The exhaust of a diesel machine leaves the roof through a bent stainless pipe, 90 outside with a 5 wall. The pipe ends square, pointing outboard and 18° above level. Design the end piece that goes on there.

Its job is to keep rain out, since the open pipe slopes down toward the silencer. It mustn't narrow the bore or turn the gas, because an air cleaner stands on the same roof further back. It will be seen, so the two should look like one pipe.

The pipe is held only at the silencer and shakes with the engine, so keep the piece light. Hot gas inside, weather outside. We need 20 a year.

A flap would rattle and seize, so the shape itself has to keep the rain out: the upper lip must overhang the lower one.

The pipe rises by 18°, so a square end would face partly upward. I cut the end at 50° from square instead, with the long side on top. The opening then leans 50 − 18 = 32° past upright and looks down. Its upper edge stands about 74 mm further out than its lower one, so rain that falls straight can't get in.

The piece is a length of the same 90 × 5 tube in stainless steel 304, sawn square at one end and slanted at the other. It is 75 long on its axis, 21 below and 129 above. Matching tube keeps the 80 bore open and the gas straight. The square end is welded to the pipe, and the seam is ground flush and polished with it.

The model, in OpenSCAD:

```openscad
// Tailpipe tip.
// Cut on the slant against rain; the seam to the bend is ground flush. Drawn
// standing on its square end, z along the pipe; the long side, on top when
// fitted, is toward +x.

$fn = 96;

TAILPIPE_LENGTH = 195;
TAILPIPE_SLANT = 50;
d = 90;
wall = 5;

TAILPIPE_SEAM = 120;

length = TAILPIPE_LENGTH - TAILPIPE_SEAM;
slant = d * tan(TAILPIPE_SLANT);

// A boss, bush or length of tube, standing on z = 0.
module sleeve(outside, bore, length) {
    linear_extrude(length)
        difference() {
            circle(d = outside);
            circle(d = bore);
        }
}

module tailpipe_tip() {
    difference() {
        sleeve(d, d - 2 * wall, length + d);
        rotate([90, 0, 0])
            linear_extrude(2 * d, center = true)
                polygon([[-d, length - slant], [d, length + slant], [-d, length + slant]]);
    }
}

tailpipe_tip();
```
